The user steers a walking exoskeleton from a small console on the right armrest. This is the console's housing.

Datum: the armrest tube's axis; x along it, z up.
- Tube: 25 mm, with M4 threads in its top at x ±50 and a cable hole 12 mm wide at x −16.
- Panel: 130 × 56 × 2 mm, corner radius 14 mm, closing the top. It is held by four 2.9 mm tapping screws at x ±56, y ±19.
- Joystick, stop button, switch and keypad sit in the panel. They reach up to 12 mm below its face and need about 15 mm more for plugs and wires.
- The user's thigh passes under the tube when seated, so nothing may hang below the tube's axis.
- A hand strikes the stop button; nothing may shift.
- Smooth to the touch, black, indoor use.
- 20 a year.

Twenty housings a year won't pay for a mould, and the shape has a tunnel, bosses and a hollow in one piece. I print it in tough black resin.

The tub sits astride the tube. Its underside is 5 mm above the tube's axis, so nothing hangs toward the thigh. A round tunnel of 25 mm seats it on the tube, and two M4 screws through the tunnel's 3 mm roof hold it down and keep it from rolling. A blow on the stop button goes straight into the tube.

The rim is 43 mm above the axis. The controls end at 33 and the tunnel's roof at 15.5, leaving 17.5 mm for plugs and wires. The cable comes up through a 12 mm hole in the roof.

Walls are 3 mm. The corners are filled to make bosses, with 2.3 mm holes 10 mm deep for the tapping screws. The sides lean in by 4 mm toward the bottom, whose edge is rounded.

CAD program (CadQuery, mm):

```python
"""Control pod. A tub that sits astride the right arm, with a tunnel for it and bosses for the panel's screws."""

import math
import cadquery as cq

CLEAR = {3: 3.4, 4: 4.5, 5: 5.5, 6: 6.6, 8: 8.4}
ARM_D = 25
POD = (130, 56, 38)
POD_R = 14
POD_TAPER = 4
POD_WALL = 3
POD_FLOOR = 5
POD_SCREWS, POD_LID_SCREWS = (-50, 50), [(x, y) for x in (-56, 56) for y in (-19, 19)]
ARM_WIRE_X = -16
ARM_WIRE_HOLE = 12
UP = (True, True, False)

POD_TOP = POD_FLOOR + POD[2]


def pod_form(wall):
    """The pod's outside; with a wall, the room in it."""
    sections = []
    for z, inset in ((POD_FLOOR + wall, wall + POD_TAPER), (POD_TOP, wall)):
        section = cq.Sketch().rect(POD[0] - 2 * inset, POD[1] - 2 * inset).vertices().fillet(POD_R - inset)
        sections.append(section.moved(cq.Location(cq.Vector(0, 0, z))))
    return cq.Workplane("XY").placeSketch(*sections).loft(ruled=True).faces("<Z").edges().fillet(5 - wall)


saddle = cq.Workplane("XY").box(POD[0], ARM_D, ARM_D / 2 + POD_WALL, centered=UP)
bosses = (
    cq.Workplane("XY")
    .pushPoints([(x + math.copysign(5, x), y + math.copysign(5, y)) for x, y in POD_LID_SCREWS])
    .box(18, 18, POD_TOP, centered=UP)
)
tunnel = cq.Workplane("YZ").circle(ARM_D / 2).extrude(POD[0], both=True)
arm_screws = cq.Workplane("XY").pushPoints([(x, 0) for x in POD_SCREWS]).circle(CLEAR[4] / 2).extrude(ARM_D)
wire_hole = cq.Workplane("XY").center(ARM_WIRE_X, 0).circle(ARM_WIRE_HOLE / 2).extrude(ARM_D)
lid_screws = (
    cq.Workplane("XY", origin=(0, 0, POD_TOP))
    .pushPoints(POD_LID_SCREWS)
    .circle(2.3 / 2)
    .extrude(-10)
)

result = (
    cq.Workplane("XY")
    .box(POD[0] + 2, POD[1] + 2, POD_TOP, centered=UP)
    .cut(pod_form(POD_WALL))
    .union(saddle)
    .union(bosses)
    .intersect(pod_form(0))
    .cut(tunnel)
    .cut(arm_screws)
    .cut(wire_hole)
    .cut(lid_screws)
)
```
